- Floor member of one of two pedestals under a 440 kg pool table; it runs across the table.
- Datum: floor level, below the middle of the post. The top face is 200 mm above.
- A post 160 mm square stands on the middle of the top face. Its tenon, 75 mm square and 80 mm long, points down.
- Four 20 mm threaded rods pass vertically, 70 mm either way along the table and 222 mm either way across it. They pull the foot up against the post with nuts 30 mm across flats and 22 mm high, on washers 37 x 3 mm. Nuts and rod ends must stay off the floor. On each rod a second nut and washer of the same sizes lock against the foot's top face.
- Load from the post: 3.3 kN down, together with 0.85 kN m tipping across the table when somebody sits on its edge.
- Must stand steadily on uneven old floors, in heated rooms.
- Visible; farmhouse style.
- 600 a year.

The tipping moment asks for a long base, and an uneven floor for contact at the ends only. The foot is therefore 1,020 mm long and 200 mm wide, with a 60 mm relief that leaves two pads, each 195 mm long.

With the sitter, one pad carries 3.3 / 2 + 0.85 / 0.825 = 2.7 kN. The mortise is the weakest place: 82 mm deep, it leaves 58 mm of wood above the relief. There the bending is about 2.5 MPa, which is light for pine.

Pine is glued up from boards with the grain lengthwise, then routed, stained and varnished, except at the joints. The mortise is 0.2 mm wider than the tenon and 2 mm deeper, so the post lands on its shoulders. Its corners are bored out at 20 mm to take the tenon's square corners.

The nuts sit in 45 mm recesses, 30 mm deep from the relief. Ogee ends thin the timber over the pads, where it bends least.

CAD program (FreeCAD, mm):

```python
"""Foot."""

import math

import FreeCAD as App
import Part
from FreeCAD import Vector

FIT = 0.2  # play in wooden joints
EASE = 2  # radius of the eased edges
TIMBER_L, TIMBER_W = 1020, 200  # glued up from boards, drawn solid
FOOT_H = 200
OGEE = [(290, 0, 90), (380, 120, 130), (TIMBER_L / 2, 135, 35)]  # from the middle, from the post's shoulder, radius
RELIEF_L, RELIEF_H, RELIEF_RUN, RELIEF_R = 630, 60, 55, 90
TENON_W = 75
MORTISE_DEPTH = 82
MORTISE_CORNER_D = 20
UPRIGHT_GRID = (140, 444)
UPRIGHT_HOLE_D, UPRIGHT_RECESS = 22, (45, 30)  # the rods run through to sunk nuts, which draw the foot onto the post


def trestle_profile(height):
    """Side view of the foot, from the sole (y = 0) to the face that meets the post."""
    half = [(RELIEF_L / 2 - RELIEF_RUN, RELIEF_H, RELIEF_R), (RELIEF_L / 2, 0, 0), (TIMBER_L / 2, 0, 0)]
    half += [(x, height - drop, r) for x, drop, r in reversed(OGEE)]
    corners = half + [(-x, y, r) for x, y, r in reversed(half)]
    points = [Vector(0, x, y) for x, y, r in corners]

    # start, middle and end of the arc at each corner
    arcs = []
    for i, point in enumerate(points):
        r = corners[i][2]
        back = (points[i - 1] - point).normalize()
        ahead = (points[(i + 1) % len(points)] - point).normalize()
        angle = back.getAngle(ahead) / 2
        setback = r / math.tan(angle)
        inward = (back + ahead).normalize()
        middle = point + inward * (r / math.sin(angle) - r)
        arcs.append((point + back * setback, middle, point + ahead * setback))

    edges = []
    for i, (start, middle, end) in enumerate(arcs):
        edges.append(Part.LineSegment(arcs[i - 1][2], start).toShape())
        if corners[i][2]:
            edges.append(Part.Arc(start, middle, end).toShape())
    return Part.Face(Part.Wire(edges))


profile = trestle_profile(FOOT_H).translated(Vector(-TIMBER_W / 2, 0, 0))
timber = profile.extrude(Vector(TIMBER_W, 0, 0))
side_edges = [edge for edge in timber.Edges if abs(edge.CenterOfMass.x) > TIMBER_W / 2 - EASE]
timber = timber.makeFillet(EASE, side_edges)

# mortise for the post's tenon, with bored corners
mortise_w = TENON_W + FIT
mortise_z = FOOT_H - MORTISE_DEPTH
mortise = Part.makeBox(mortise_w, mortise_w, MORTISE_DEPTH, Vector(-mortise_w / 2, -mortise_w / 2, mortise_z))
bores = [
    Part.makeCylinder(MORTISE_CORNER_D / 2, MORTISE_DEPTH, Vector(x, y, mortise_z))
    for x in (-TENON_W / 2, TENON_W / 2)
    for y in (-TENON_W / 2, TENON_W / 2)
]
timber = timber.cut(mortise.multiFuse(bores).removeSplitter())

# rod holes, with the nuts sunk from the sole
for x in (-UPRIGHT_GRID[0] / 2, UPRIGHT_GRID[0] / 2):
    for y in (-UPRIGHT_GRID[1] / 2, UPRIGHT_GRID[1] / 2):
        hole = Part.makeCylinder(UPRIGHT_HOLE_D / 2, FOOT_H, Vector(x, y, 0))
        recess = Part.makeCylinder(UPRIGHT_RECESS[0] / 2, UPRIGHT_RECESS[1] + RELIEF_H, Vector(x, y, 0))
        timber = timber.cut(hole).cut(recess)

result = timber.removeSplitter()
Part.show(result)
```
